A U-shaped steel carrier with a fan in it needs its open side closed by a part that ties fan and carrier together against 40 N vertically, gives a fingertip a hold above the 50 mm cage wall, and hangs a connector with 0.5 mm of float. From the carrier lips' outer face, the floor and the centre line, the cage wall is 1.4 mm out; the lips are 1 mm thick with notches 1.4 mm wide and 3 mm high, centred 17.6 mm to each side and starting at heights 1.5 and 57 mm; the fan's 4.5 mm flange holes lie 6 mm in at heights 5 and 55 mm, its flanges' inner faces are 15 mm to each side, and its duct has a 32.8 mm radius about a point 31 mm in and 30 mm up. The connector's mouth is 1.5 mm up, its foot 11.2 mm wide and 8.2 mm deep, and its ears, 1.7 mm long and 1.2 and 2.0 mm thick, start 3 mm above the mouth; 200,000 a year.

One PC-ABS V0 moulding does all three jobs without screws. Its 1.2 mm plate fits between lips and cage wall, and four keys, tapered by 12° to lead them in, enter the lip notches with 0.2 mm of play at each side.

Four arms 0.7 mm thick run just inside the fan's flanges. Each carries a 4 mm round barb that snaps 0.4 mm into a flange hole. The arms are short, so the snap strain has to be tested. The catch bends its arm 0.4 mm only 4 mm from the plate, which by 1.5 × 0.7 × 0.4 / 4² is 2.6%, where PC-ABS takes some 3% once. Arms of 1.05 mm with barbs of 0.6 mm would come to about 6%.

The connector's ears lie between two fingers and two ledges with 0.1 mm of play above and below. The gaps differ in height, so it enters one way only. The ledges stand 0.5 mm clear at each side. The fingers, pared by the mould pins, stand 0.6 to 0.7 mm clear, and their hooks close 0.5 mm behind its foot.

For the fingertip, a pocket above 50.7 mm uses the free corner outside the duct, under a top plate with a hollowed edge.

Windows through the plate let mould pins form the barbs' catch faces, so a two-plate mould is enough.

CAD program (CadQuery, mm):

```python
"""Side piece. x = 0 is the fan's axis, 31 mm inside the carrier lips' outer face (SIDE_X), and +x points out; y = 0 is the centre line, z = 0 the floor."""

from math import cos, radians, tan
import cadquery as cq

FAN = 60
DEPTH = 38
EDGE_R = 0.5
HOLE_PITCH = 50
DRAFT, SHUT_OFF = 0.6, 3
SHEET = 1
HEIGHT = 60
LIP_X = FAN / 2
KEY_Y, KEY_W, KEY_H, KEY_PLAY, KEY_TAPER = 17.6, 1.4, 3, (0.2, 0.3), 12
SIDE_T, SIDE_Y, SIDE_Z, LEDGE_Z = 1.2, 19.2, 1.5, 50.7
SIDE_X = LIP_X + SHEET
ARM_Y, ARM_T, ARM_L, ARM_TOP, ARM_H, CLEAR_R = 14.9, 0.7, 8, 57.3, 9, 33.1
BARB, PEG_D, WINDOW_W = 0.4, 4, 2.2
HOOK_L, HOOK_H, HOOK_REACH, HOOK_WINDOW, FINGER_H, LEDGE_L = 2.4, 2, 1.5, (2.9, 4), 2.8, 6
GRIP_X, GRIP_W, GRIP_T, GRIP_TOP, GRIP_HOLLOW, BACK_X = (13, 25.3), 21.4, 1.5, 60.5, 1.2, 23.8
PLUG_W = 11.2
FLOAT = 0.5
FOOT_L = 8.2
EAR_Z = 3
EAR_H = (1.2, 2)
PLAY = 0.1
PLUG_BACK = SIDE_X - FOOT_L - 2 * FLOAT
FINGER_Y = PLUG_W / 2 + FLOAT
HOOK_Z = SIDE_Z + EAR_Z - PLAY - FINGER_H / 2
POCKET = [(SIDE_X, LEDGE_Z), (BACK_X + 3, LEDGE_Z + 0.25), (BACK_X, LEDGE_Z + 3.2), (BACK_X, GRIP_TOP - 1)]


def window(y, z, width, height, depth, lean, corner=0):
    """One pin's way in from the plate's outer face, narrowing by SHUT_OFF and leaning toward +y by an angle in radians."""
    shrink = depth / cos(lean) * tan(radians(SHUT_OFF))
    ends = []
    for inset in (0, shrink):
        end = cq.Sketch().rect(width - 2 * inset, height - 2 * inset)
        if corner:
            end = end.vertices().fillet(corner - inset)
        ends.append(end)
    return (
        cq.Workplane("YZ", origin=(SIDE_X + SIDE_T, y, z))
        .placeSketch(ends[0], ends[1].moved(cq.Location(cq.Vector(depth * tan(lean), 0, -depth))))
        .loft()
    )


def windows():
    """The ways of the mould's pins through the side piece's plate to the catch face of each barb. Each leans toward its arm."""
    outer, lean = SIDE_X + SIDE_T, radians(SHUT_OFF - DRAFT)
    part = window(FINGER_Y - HOOK_WINDOW[0] / 2 + 0.25, HOOK_Z, *HOOK_WINDOW, outer - PLUG_BACK, lean)
    for z in ((HEIGHT - HOLE_PITCH) / 2, (HEIGHT + HOLE_PITCH) / 2):
        part = part.union(
            window(ARM_Y + WINDOW_W / 2 - 0.13, z, WINDOW_W, PEG_D, outer - HOLE_PITCH / 2 - 0.8, -lean, corner=0.5)
        )
    return part.mirror("XZ", union=True)


def grip():
    """The top plate, hollowed for a fingertip, on the finger pocket's floor, back wall and gussets."""
    (x0, x1), half = GRIP_X, GRIP_W / 2
    plan = (
        cq.Workplane("XY")
        .moveTo(x1, half)
        .lineTo(x0, half - 0.2)
        .lineTo(x0, 0.2 - half)
        .lineTo(x1, -half)
        .threePointArc((x1 - GRIP_HOLLOW, 0), (x1, half))
        .close()
        .extrude(2 * HEIGHT)
        .edges("|Z and <X").fillet(3)
        .edges("|Z and >X").fillet(0.8)
    )
    plate = (
        cq.Workplane("YZ", origin=(x1, 0, GRIP_TOP - GRIP_T / 2))
        .rect(2 * GRIP_W, GRIP_T)
        .extrude(-x1, taper=DRAFT)
        .intersect(plan)
        .faces(">Z").edges().fillet(EDGE_R)
    )
    outside = cq.Workplane("YZ", origin=(SIDE_X, 0, 0)).rect(GRIP_W - 1, 3 * HEIGHT).extrude(-x1, taper=DRAFT)
    inside = cq.Workplane("YZ").rect(GRIP_W - 0.8 - 2 * SIDE_T, 3 * HEIGHT).extrude(BACK_X - 1.4, taper=DRAFT)
    return (
        cq.Workplane("XZ")
        .polyline(POCKET + [(x0 + 3, GRIP_TOP - 1), (x0 + 3, GRIP_TOP - 2.3), (BACK_X - 1.4, LEDGE_Z + 2.6),
                            (BACK_X + 2.3, LEDGE_Z - 1.3), (SIDE_X, LEDGE_Z - 1.4)])
        .close()
        .extrude(half, both=True)
        .intersect(outside)
        .cut(inside)
        .union(plate)
    )


def peg():
    """A round barb, ramped toward -x, standing on the middle of its arm."""
    high = ARM_T / 2 + PLAY + BARB
    return (
        cq.Workplane("XZ")
        .polyline([(-1.5, 0), (PEG_D / 2, 0), (PEG_D / 2, high), (0.8, high), (-1.5, ARM_T / 2 - 0.2)])
        .close()
        .extrude(PEG_D / 2 - 0.5, both=True)
        .intersect(cq.Workplane("XY").circle(PEG_D / 2).extrude(high))
    )


# arms between the fan's flanges; the plug's ears lie between two long fingers and two ledges
side = (
    cq.Workplane("YZ", origin=(SIDE_X, 0, HEIGHT / 2))
    .rarray(2 * ARM_Y - ARM_T, 2 * ARM_TOP - HEIGHT - ARM_H, 2, 2)
    .rect(ARM_T, ARM_H)
    .extrude(-ARM_L, taper=DRAFT)
    .cut(cq.Workplane("XZ", origin=(0, 0, HEIGHT / 2)).circle(CLEAR_R).extrude(DEPTH / 2, both=True))
)
for s, ear in zip((-1, 1), EAR_H):
    for z, length in ((HOOK_Z, SIDE_X - PLUG_BACK + HOOK_L), (HOOK_Z + FINGER_H + ear + 2 * PLAY, LEDGE_L)):
        side = side.union(
            cq.Workplane("YZ", origin=(SIDE_X, s * (FINGER_Y + SIDE_T / 2), z))
            .rect(SIDE_T, FINGER_H)
            .extrude(-length, taper=DRAFT)
        )
side = side.union(grip())

# the plate over the carrier's lips, and its tapered keys
notch = (
    cq.Workplane("YZ", origin=(SIDE_X, 0, LEDGE_Z + HEIGHT / 2))
    .rect(2 * (ARM_Y - ARM_T), HEIGHT)
    .extrude(SIDE_T)
    .edges("|X").fillet(1)
)
plate = (
    cq.Workplane("YZ", origin=(SIDE_X, 0, (HEIGHT + SIDE_Z) / 2))
    .rect(2 * SIDE_Y, HEIGHT - SIDE_Z)
    .extrude(SIDE_T)
    .cut(notch)
)
key = cq.Sketch().rect(KEY_W - 2 * KEY_PLAY[0], KEY_H - KEY_PLAY[1]).vertices().fillet(0.4)
keys = (
    cq.Workplane("YZ", origin=(SIDE_X, 0, (HEIGHT + SIDE_Z) / 2))
    .rarray(2 * KEY_Y, HEIGHT - SIDE_Z - KEY_H + KEY_PLAY[1], 2, 2)
    .placeSketch(key)
    .extrude(-SHEET, taper=KEY_TAPER)
)
side = side.union(plate).union(keys)

# barbs: four pegs snap into the fan's holes, two hooks behind the plug
side = side.cut(windows())
for s in (-1, 1):
    for z in ((HEIGHT - HOLE_PITCH) / 2, (HEIGHT + HOLE_PITCH) / 2):
        side = side.union(
            peg().rotate((0, 0, 0), (1, 0, 0), -90 * s).translate((HOLE_PITCH / 2, s * (ARM_Y - ARM_T / 2), z))
        )
    side = side.union(
        cq.Workplane("XY", origin=(0, 0, HOOK_Z))
        .polyline([(PLUG_BACK - x, s * (FINGER_Y + y))
                   for x, y in ((0, -HOOK_REACH), (0.4, -HOOK_REACH), (HOOK_L, 0.3), (0, 0.3))])
        .close()
        .extrude(HOOK_H / 2, both=True)
    )

result = side
```
